The cabinet of a table saw needs a bottom that keeps wood dust inside; it carries no machinery, and the whole saw must stay under 320 kg. It lies on the plinth's feet, 2.5 mm above the ground, inside walls that stand 587 mm apart one way and 655 mm the other, with an inside radius of 2.5 mm at the corners; the feet reach 17.5 mm in from the walls all round. Measured from the middle of the cabinet, M12 anchor bolts pass down at ±246 mm along the shorter side and ±280 mm along the longer, each over a 60 mm square pad level with the feet, and 600 cabinets are built a year.

Away from its bolts only dust and the odd dropped tool load this sheet, so weight and cost decide its thickness. I use 1.2 mm DC01, cut flat by laser. At 586 x 654 mm it weighs 58.6 × 65.4 × 0.12 × 7.85 g = 3.6 kg; in 2.5 mm sheet it would weigh 7.5 kg. If someone treads on the middle, it can sag only 2.5 mm before the ground supports it.

The outline leaves 0.5 mm to each wall, so the sheet drops in freely yet rests on 17 mm of foot all round. Its corners have a 5 mm radius and clear the 2.5 mm bends of the walls.

Four 13 mm holes let the M12 anchor bolts through. They lie over the pads, so a tightened bolt presses the thin sheet on solid steel. The floor is welded to the plinth and powder coated with the cabinet.

CAD program (OpenSCAD, mm):

```openscad
// Cabinet floor.

$fn = 96;

// half length, half width, sheet
CAB_X = 296;
CAB_Y = 330;
CAB_T = 2.5;
PLINTH_IN = 20;
FLOOR_T = 1.2;
ANCHOR_PAD = 60;
ANCHOR_D = 13;
ANCHORS = [
    for (i = [-1, 1], k = [-1, 1])
        [i * (CAB_X - PLINTH_IN - ANCHOR_PAD / 2), k * (CAB_Y - PLINTH_IN - ANCHOR_PAD / 2)]
];
CORNER_R = 5;
eps = 0.01;

module centred(width, height, radius) {
    offset(r = radius)
        square([width - 2 * radius, height - 2 * radius], center = true);
}

module holes(centres, d, start, end) {
    for (at = centres)
        translate([at[0], at[1], start - eps])
            cylinder(d = d, h = end - start + 2 * eps);
}

// lies on the plinth's feet and keeps the dust in
module cabinet_floor() {
    difference() {
        linear_extrude(height = FLOOR_T)
            centred(2 * (CAB_X - CAB_T) - 1, 2 * (CAB_Y - CAB_T) - 1, CORNER_R);
        holes(ANCHORS, ANCHOR_D, 0, FLOOR_T);
    }
}

cabinet_floor();
```
